An 8 mm polyurethane air hose runs along the top of a robot's forearm to the wrist. It needs one support halfway, which holds it clear of the painted casting and neither pinches nor chafes it while the arm moves. The forearm offers a flat pad of about 31 mm across by 23 mm along, with two M4 threads 18 mm apart across the arm. The hose's middle must lie 23 mm above the pad and run lengthwise, midway between the threads. The only load is the hose's own weight and tug. 500 are wanted each year, in a dusty, oily workshop.

A bent metal strap would have edges against the hose, so I choose a block of acetal, which is smooth and stands oil. At 500 a year, a piece with three straight holes is milled from stock without a mould.

The block is 30 × 20 mm on the pad and 38 mm high, with 4 mm corners. The hose passes through a hole of 8.5 mm, since one of its own 8 mm would pinch it. Sharp mouths would chafe the hose where it bends as the arm moves, so both are rounded to a 1 mm radius. Between them the hole guides it over 18 mm, and it cannot spring open. The price is that the hose must be threaded through from its end.

The two screws pass on either side of it, with 2.5 mm of wall between hole and hole. Their heads sink 10 mm, so that an M4 × 35 screw has 28 mm of block under its head and 7 mm of thread in the forearm. Nothing then stands above the block to catch a cable.

The model, in build123d:

```python
"""Hose clip."""

import math
from collections import namedtuple
from dataclasses import dataclass
from build123d import *

PITCH = {3: 0.5, 4: 0.7, 5: 0.8, 6: 1, 8: 1.25, 10: 1.5, 12: 1.75, 16: 2, 20: 2.5}
CLEAR = {3: 3.4, 4: 4.5, 5: 5.5, 6: 6.6, 8: 9, 10: 11, 12: 13.5}
BELOW = (Align.CENTER, Align.CENTER, Align.MAX)


def up(z, x=0, y=0):
    return Plane((x, y, z), (1, 0, 0), (0, 0, 1))


def near(y, x=0, z=0):
    return Plane((x, y, z), (1, 0, 0), (0, -1, 0))


def far(y, x=0, z=0):
    return Plane((x, y, z), (-1, 0, 0), (0, 1, 0))


def on(plane, u, v):
    """A point of a work plane; opposite planes share their coordinates, so that one pattern serves both."""
    return plane.from_local_coords((-u if sum(plane.x_dir) < 0 else u, v, 0))


def places(plane, points=((0, 0),)):
    return [Plane(on(plane, u, v), plane.x_dir, plane.z_dir).location for u, v in points]


def both_sides(*points):
    return [(side * u, v) for u, v in points for side in (-1, 1)]


def frame(u0, v0, u1, v1, r=0):
    return [(u0, v0, r), (u1, v0, r), (u1, v1, r), (u0, v1, r)]


Arc = namedtuple("Arc", "start end centre r")  # r is negative where the outline turns clockwise


def corner_arcs(corners):
    """The arcs of a polygon whose corners are (u, v) or (u, v, radius)."""
    points, arcs = [Vector(c[0], c[1]) for c in corners], []
    for k, corner in enumerate(corners):
        p, r = points[k], corner[2] if len(corner) > 2 else 0
        a, b = (p - points[k - 1]).normalized(), (points[(k + 1) % len(points)] - p).normalized()
        turn = math.atan2(a.cross(b).Z, a.dot(b))
        back, r = r * math.tan(abs(turn) / 2), math.copysign(r, turn)
        arcs.append(Arc(p - a * back, p + b * back, p - a * back + Vector(-a.Y, a.X) * r, r))
    return arcs


def arc_face(plane, arcs):
    edges = []
    for arc, following in zip(arcs, arcs[1:] + arcs[:1]):
        chord = arc.end - arc.start
        if chord.length > 1e-6:
            crown = arc.centre + Vector(chord.Y, -chord.X).normalized() * arc.r
            edges.append(Edge.make_three_point_arc(*(on(plane, p.X, p.Y) for p in (arc.start, crown, arc.end))))
        if (following.start - arc.end).length > 1e-6:
            edges.append(Edge.make_line(*(on(plane, p.X, p.Y) for p in (arc.end, following.start))))
    face = Face(Wire(edges))
    return face if face.normal_at().dot(plane.z_dir) > 0 else Face(Wire([e.reversed() for e in edges[::-1]]))


def outline(plane, corners):
    return arc_face(plane, corner_arcs(corners))


@dataclass
class Drilled:
    plane: Plane
    points: list
    d: float
    depth: float
    through: bool = True
    counterbore: tuple = None  # diameter, depth
    countersink: float = 0

    def cut(self):
        with Locations(*places(self.plane, self.points)):
            Cylinder(self.d / 2, self.depth, align=BELOW, mode=Mode.SUBTRACT)
            if self.counterbore:
                Cylinder(self.counterbore[0] / 2, self.counterbore[1], align=BELOW, mode=Mode.SUBTRACT)
            if self.countersink:
                Cone(0, self.countersink / 2, self.countersink / 2, align=BELOW, mode=Mode.SUBTRACT)

    def heads(self, lift=0):
        """Where the screws bear."""
        return places(self.plane.offset(lift - (self.counterbore[1] if self.counterbore else 0)), self.points)


@dataclass
class Reamed(Drilled):
    pilot = property(lambda self: round(self.d - (0.2 if self.d < 13 else 0.5), 1))
    run_on = property(lambda self: 2)

    def cut(self):
        super().cut()
        if not self.through:
            with Locations(*places(self.plane, self.points)):
                Cylinder(self.pilot / 2, self.depth + self.run_on, align=BELOW, mode=Mode.SUBTRACT)


@dataclass
class Tapped(Reamed):
    through: bool = False
    fine: float = 0
    pitch = property(lambda self: self.fine or PITCH[self.d])
    pilot = property(lambda self: round(self.d - self.pitch + 0.01, 1))
    run_on = property(lambda self: 2.5 * self.pitch)

    def threads(self):
        mouths = [on(self.plane, *p) for p in self.points]
        return [{"male": False, "d": self.d, "pitch": self.pitch, "from": list(p), "to": list(p - self.plane.z_dir * self.depth)} for p in mouths]


def machine(cuts):
    for feature in cuts:
        feature.cut()


HOSE_D, HOSE_PLAY, HOSE_MOUTH_R = 8, 0.5, 1  # the play keeps the clip from pinching the hose, and the round mouths from chafing it
FOREARM_X = 263
HOSE_CLIP_X, HOSE_PAD, HOSE_Z = 420, 49, 72
HOSE_CLIP_THREADS = Tapped(far(HOSE_PAD, 0, HOSE_CLIP_X - FOREARM_X), both_sides((9, 0)), 4, 14, through=True)
HOSE_CLIP_H, HOSE_CLIP_L = 38, 20
HOSE_CLIP_OUTLINE = frame(-15, -HOSE_CLIP_L / 2, 15, HOSE_CLIP_L / 2, 4)
HOSE_CLIP_HOLES = Drilled(up(HOSE_CLIP_H), HOSE_CLIP_THREADS.points, CLEAR[4], HOSE_CLIP_H, counterbore=(8, 10))
HOSE_CLIP_CUTS = [HOSE_CLIP_HOLES, Drilled(near(-HOSE_CLIP_L / 2), [(0, HOSE_Z - HOSE_PAD)], HOSE_D + HOSE_PLAY, HOSE_CLIP_L)]

with BuildPart() as clip:
    extrude(outline(up(0), HOSE_CLIP_OUTLINE), HOSE_CLIP_H)
    machine(HOSE_CLIP_CUTS)
    rims = clip.edges().filter_by(GeomType.CIRCLE).group_by(Axis.Y)  # the hose hole's mouths are the first and the last
    fillet(rims[0] + rims[-1], HOSE_MOUTH_R)

result = clip.part
```
